A drone of up to 20 kg lands hard, sometimes on one side only. The left main leg joins its body to a small foot. Datum: the body's centreline and the top of a mounting plate 159.5 mm above the ground.
- The plate has M5 threads at 15 and 36 mm left of the centreline.
- The leg leaves the body about 60 mm out, through a window 38 mm wide that reaches from 3 below the plate's top to 7 above it. The lining behind the skin is closer: its slot is 36.6 mm wide and reaches from 0.3 below the plate's top to 6.3 above it.
- The foot stands 210 mm out and 16 mm ahead of the threads. It slips over the leg's end and must be replaceable.
- Worst landing: 380 N straight up at the foot, without lasting bend.
- Grass, gravel, rain, and little drag in flight.
- 60 a year; a right-hand one is made separately.

The highest moment is at the outer screw: 380 N x 174 mm = 66 N m. A flat blade 36 mm wide and 6 mm thick, less its 5.5 mm hole, has 183 mm³ there and sees 361 MPa. Soft alloys would stay bent. 7075-T6 yields near 500 MPa, so that is the choice.

Further out the moment falls, so the blade tapers from 36 to 18 mm at the foot, which saves mass and drag. It is cut flat by laser and then shaped: a knee of 32° at the window and a long bow of 30° at 345 mm radius, which ends steeply at the foot and lets the leg flex.

The knee has an inner radius of 32 mm. Its outer fibre stretches by 3/35 = 8.6%, and handbooks give about 8 times the thickness, or 48 mm, for a right-angled bend in this temper, so a leg bent as T6 may crack at the knee. It must be bent from annealed sheet, for which about 3 times the thickness, or 18 mm, is enough, and hardened to T6 afterwards. Quenching can warp it, so its shape is checked after that, and the first bends must be checked for cracks.

One M3 thread, 9 mm from the end, holds the foot. Paint covers the rest.

The part in CadQuery (millimetres):

```python
"""Left leg."""

import math
import cadquery as cq

GEAR_Y = -228
FOOT_Y = -244
LEG_T, LEG_W, LEG_TAB = 6, (36, 18), (6, 55)
LEG_FLAT, LEG_END = 7, 17
LEG_KNEE, LEG_BOW = (32, 32), (345, 30)  # inner radius, degrees
LEG_BOLTS_X = (15, 36)
FOOT_SCREW = 9


def leg_stations():
    """The leg's underside: each point where a straight or a bend begins, with the slope there."""
    x, z, slope = LEG_TAB[0], 0, 0
    stations = [(x, z, slope)]
    for part in (LEG_TAB[1] - LEG_TAB[0], LEG_KNEE, LEG_FLAT, LEG_BOW, LEG_END):
        turn = part[1] if isinstance(part, tuple) else 0
        chord = 2 * part[0] * math.sin(math.radians(turn / 2)) if turn else part
        angle = math.radians(slope + turn / 2)
        x, z, slope = x + chord * math.cos(angle), z - chord * math.sin(angle), slope + turn
        stations.append((x, z, slope))
    return stations


def leg_edges():
    """The leg's front and rear edge (y) where the bow begins, and at the foot."""
    return [(-LEG_W[0] / 2, LEG_W[0] / 2), (FOOT_Y - GEAR_Y - LEG_W[1] / 2, FOOT_Y - GEAR_Y + LEG_W[1] / 2)]


def make_left_leg():
    stations = leg_stations()
    under, over = [
        [(x + t * math.sin(math.radians(a)), z + t * math.cos(math.radians(a))) for x, z, a in stations]
        for t in (0, LEG_T)
    ]
    (x, z, _), tip = stations[3], stations[-1]
    chord = cq.Plane(origin=(x, 0, z), xDir=(tip[0] - x, 0, tip[1] - z), normal=(z - tip[1], 0, tip[0] - x))
    length = math.hypot(tip[0] - x, tip[1] - z)

    strip = (
        cq.Workplane("XZ")
        .moveTo(*under[0])
        .lineTo(*under[1])
        .radiusArc(under[2], LEG_KNEE[0])
        .lineTo(*under[3])
        .radiusArc(under[4], LEG_BOW[0])
        .lineTo(*under[5])
        .lineTo(*over[5])
        .lineTo(*over[4])
        .radiusArc(over[3], -(LEG_BOW[0] + LEG_T))
        .lineTo(*over[2])
        .radiusArc(over[1], -(LEG_KNEE[0] + LEG_T))
        .lineTo(*over[0])
        .close()
        .extrude(LEG_W[0], both=True)
    )

    top, foot = leg_edges()
    past = [f + (f - t) * 0.1 for t, f in zip(top, foot)]
    outline = (
        cq.Workplane(chord)
        .polyline([
            (-100, top[0]), (0, top[0]), (1.1 * length, past[0]),
            (1.1 * length, past[1]), (0, top[1]), (-100, top[1]),
        ])
        .close()
        .extrude(80, both=True)
    )

    bolts = (
        cq.Workplane("XY", origin=(0, 0, -1))
        .pushPoints([(x, 0) for x in LEG_BOLTS_X])
        .circle(5.5 / 2)
        .extrude(LEG_T + 2)
    )
    slope = math.radians(tip[2])
    leg_tip = cq.Plane(
        origin=(tip[0], FOOT_Y - GEAR_Y, tip[1]),
        xDir=(math.cos(slope), 0, -math.sin(slope)),
        normal=(math.sin(slope), 0, math.cos(slope)),
    )
    # M3 for the foot
    foot_screw = (
        cq.Workplane(leg_tip)
        .workplane(offset=-1)
        .center(-FOOT_SCREW, 0)
        .circle(3 / 2)
        .extrude(LEG_T + 2)
    )
    return strip.intersect(outline).cut(bolts).cut(foot_screw)


result = make_left_leg()
```
